A folding drone propeller has two blades, each turning on a bolt. A hub below holds the bolts' lower ends; this piece holds their upper ends, so that the bolts aren't bent outward.

Measured from the propeller's axis:
- The bolts stand 28 mm either side. Their shoulders are 5 mm in diameter, their heads 9 mm and 2.2 mm high.
- A 16 mm washer lies under the piece at each bolt.
- Four screws on a 20 mm circle, at 30° either side of the line through the bolts, fix the propeller to its motor. Their 5.5 mm heads must stay reachable from above.
- Speed is up to 3,400 rpm. Each blade weighs 40 g, with its centre of mass at about 160 mm. Half of each blade's pull comes here.
- Yearly need: 480, outdoors.

At 3,400 rpm a blade pulls with 0.04 x 0.16 x 356² = 810 N, so this piece ties the two bolts together with about 405 N. A flat ring does that and leaves the middle open, so the motor screws can be undone without taking the blades apart.

The ring is 73 mm long, 26 mm wide and 4 mm thick. Its two sides are 3.4 mm wide at the narrowest, which gives about 15 MPa of tension before bending. 7075-T6 leaves ample room for the bending in the curved sides and for fatigue.

The bolt holes are 5.1 mm, close enough to hold the shoulders upright. A 1 mm recess sinks each head a little and leaves 3 mm of metal under it. The outer top edge has a 0.8 mm chamfer. All of it is milled from plate.

CAD program (build123d, mm):

```python
"""Propeller cap."""

import math
from build123d import *

ADD, CUT = Mode.ADD, Mode.SUBTRACT
ENDS = (0, 180)
HINGE_R = 28
CAP_T = 4
BLADE_PIVOT = 5


def turn(point, angle):
    c, s = math.cos(math.radians(angle)), math.sin(math.radians(angle))
    return (point[0] * c - point[1] * s, point[0] * s + point[1] * c, *point[2:])


def circle_of(radius, angles):
    return [turn((radius, 0), a) for a in angles]


def rounded_corner(before, corner, after, r):
    """Where an arc of radius r leaves one leg of a corner, its middle, and where it meets the other."""
    u, v = (before - corner).normalized(), (after - corner).normalized()
    half = math.radians(u.get_angle(v)) / 2
    return corner + u * (r / math.tan(half)), corner + (u + v).normalized() * (r / math.sin(half) - r), corner + v * (r / math.tan(half))


def outline(points, r=0):
    """A polygon with its corners rounded by r, or by a point's third number."""
    if sum(a[0] * b[1] - a[1] * b[0] for a, b in zip(points, points[1:] + points[:1])) < 0:
        points = points[::-1]
    spots, radii = [Vector(*p[:2]) for p in points], [p[2] if len(p) > 2 else r for p in points]
    corners = [rounded_corner(spots[i - 1], p, spots[(i + 1) % len(spots)], radii[i]) if radii[i] else (p,) for i, p in enumerate(spots)]
    edges = []
    for corner, following in zip(corners, corners[1:] + corners[:1]):
        if len(corner) == 3:
            edges.append(Edge.make_three_point_arc(*corner))
        if (corner[-1] - following[0]).length > 1e-6:
            edges.append(Edge.make_line(corner[-1], following[0]))
    return Face(Wire(edges))


def pad(sketch, z0, z1, mode=ADD, on=Plane.XY):
    extrude(on.offset(z0) * sketch, amount=z1 - z0, dir=on.z_dir, mode=mode)


def boss(places, d, z0, z1, mode=ADD, on=Plane.XY):
    with Locations(*[on.location * Pos(x, y, (z0 + z1) / 2) for x, y in places]):
        Cylinder(d / 2, abs(z1 - z0), mode=mode)


def bore(places, d, z0, z1, on=Plane.XY):
    boss(places, d, z0, z1, CUT, on)


HINGES = circle_of(HINGE_R, ENDS)


def prop_oval():
    end = HINGE_R + 8.5
    return outline([(end, -7, 6), (end, 7, 6), (0, 15.5, 90), (-end, 7, 6), (-end, -7, 6), (0, -15.5, 90)])


with BuildPart() as cap:
    pad(prop_oval(), 0, CAP_T)
    chamfer(cap.edges().group_by(Axis.Z)[-1], 0.8)
    pad(outline([(22.5, -6), (22.5, 6), (0, 11.5, 60), (-22.5, 6), (-22.5, -6), (0, -11.5, 60)], 6), 0, CAP_T, CUT)
    bore(HINGES, BLADE_PIVOT + 0.1, 0, CAP_T)
    bore(HINGES, 9.5, CAP_T - 1, CAP_T)

result = cap.part
```
